Behind the plastic front of a bench sealer, one hidden part ties the housing to the press frame. x is from the middle, y back from this part's front face, z from the bench.

- Frame: uprights with outer faces at x ±83, from y 4 back; M3 threads at y 11, z 50 and 125. They leave room for the side panels' stud heads: at z 90 a slot 10 mm high runs back to y 24, and at z 200 and 286 the uprights start only at y 152.
- Plastic front: M3 inserts at x ±62, z 50 and 126, and x ±68, z 306. Its drawer mouth, 145.4 × 79 mm at z 181.5, has a 1.5 mm rim.
- Top cover: M3 inserts at x ±62, y 12, facing down at z 338.
- Side panels: slide forward 9 mm. Each has studs at y 11, z 90, 200 and 286, with 2.5 mm necks from x 83 to 85 and 5 mm heads. Their tops fold in to x ±83.5 at z 297.
- An 18 mm switch boot at z 81 and a cable near z 280 pass through. The cable's tie mount hangs under this part's top, from an M3 thread at x 12, y 12.5, and reaches back to y 26.
- Knob pressed with 6 N at z 292.
- Dry room air; 1,000 yearly.

Four neighbours meet here in three directions, so I fold one sheet to face them all: 1.5 mm DC01, laser-cut and bent, zinc-plated because it is out of sight.

The sides fold back 17 mm and lie 0.2 mm outside the uprights. Two screws a side hold them. A 6 N press on the knob loads the upper pair with about 6 × (292 − 50) / 75 = 19 N, which is little.

The same flanges hold the side panels. Their slots are 3.4 mm high, so the 5 mm stud heads cannot pull out. They open to 6.8 mm at the rear edge, which guides the studs in as the panel slides forward.

Above z 295 the wall narrows to 150 mm and clears the panels' folded tops. It ends in a 27 mm flange under the top cover's inserts.

The drawer opening is 147.4 × 81 mm. Its cut edge stands 1 mm back from the plastic mouth, behind the rim, away from the drawer.

The model, in OpenSCAD:

```openscad
// Front wall.

$fn = 96;
eps = 0.01;

clear_3 = 3.4;

seam_z = 298;
belly_z = 253;
belly_lean = 4.5;  // the lower front leans forward
mouth_half = 72.7;
mouth_z = 181.5;
mouth_high = 79;
button_v = -175;
bezel_bosses = [[62, 50], [62, 126], [68, 306]];  // x, z; on both sides
top_bosses_front = [[62, 12]];  // x, y; on both sides
sheet_t = 1.5;
base_t = 2;
base_z = 21;
floor_z = base_z + base_t;
front_screws = [[11, 50], [11, 125]];  // y, z; on both flanks

// keyhole studs hold the side panels' front edges to the front wall
wall_half = 84.7;
stud_y = 11;
stud_zs = [90, 200, 286];
stud_slot = 3.4;

frame_half = 75;
plate_t = 12;
bridge_z = 326;
bridge_top = bridge_z + plate_t;
bridge_deep = 27;
front_ties = [[12, 12.5]];  // x, y

button_z = belly_z + button_v * cos(belly_lean);
foot = floor_z + 3;
shoulder = seam_z - 3;
flange = 17;
slot = stud_slot / 2;

// A sheet bent round the inside of a 2D outline: the inside radius is t.
module bent(t) {
    difference() {
        offset(r = 2 * t) offset(delta = -2 * t) children();
        offset(r = t) offset(delta = -2 * t) children();
    }
}

module rounded_rectangle(w, h, r) {
    offset(r = r) square([w - 2 * r, h - 2 * r], center = true);
}

// A hole through the sheet, down from its face at z = 0.
module hole(d) {
    translate([0, 0, -sheet_t - eps])
        cylinder(d = d, h = sheet_t + 2 * eps);
}

module wall() {
    translate([0, 0, foot])
        linear_extrude(shoulder - foot)
            intersection() {
                bent(sheet_t)
                    translate([-wall_half, 0]) square([2 * wall_half, 2 * flange]);
                translate([-wall_half, 0]) square([2 * wall_half, flange]);
            }
}

module bridge() {
    high = bridge_top - shoulder;
    rotate([90, 0, 90])
        linear_extrude(2 * frame_half, center = true)
            intersection() {
                bent(sheet_t)
                    translate([0, bridge_top - 2 * high]) square([2 * bridge_deep, 2 * high]);
                translate([0, shoulder - eps]) square([bridge_deep, high + eps]);
            }
}

module stud_slots() {
    end = flange - stud_y;
    rotate([90, 0, 90])
        linear_extrude(2 * (wall_half + eps), center = true)
            for (z = stud_zs)
                translate([stud_y, z])
                    polygon([
                        [-2, -slot], [3, -slot], [end, -2 * slot], [end + eps, -2 * slot],
                        [end + eps, 2 * slot], [end, 2 * slot], [3, slot], [-2, slot]
                    ]);
}

module openings() {
    translate([0, sheet_t + eps, 0])
        rotate([90, 0, 0])
            linear_extrude(sheet_t + 2 * eps) {
                translate([0, mouth_z])
                    rounded_rectangle(2 * mouth_half + 2, mouth_high + 2, 5);
                translate([0, button_z])
                    circle(20);
                translate([0, 280])
                    rounded_rectangle(60, 56, 10);
            }
}

module screw_holes() {
    for (s = [1, -1]) {
        for (p = bezel_bosses)
            translate([s * p[0], sheet_t, p[1]]) rotate([-90, 0, 0]) hole(clear_3);
        for (p = front_screws)
            translate([s * wall_half, p[0], p[1]]) rotate([0, s * 90, 0]) hole(clear_3);
        for (p = top_bosses_front)
            translate([s * p[0], p[1], bridge_top]) hole(clear_3);
    }
    for (p = front_ties)
        translate([p[0], p[1], bridge_top]) hole(3);
}

difference() {
    union() {
        wall();
        bridge();
    }
    stud_slots();
    openings();
    screw_holes();
}
```
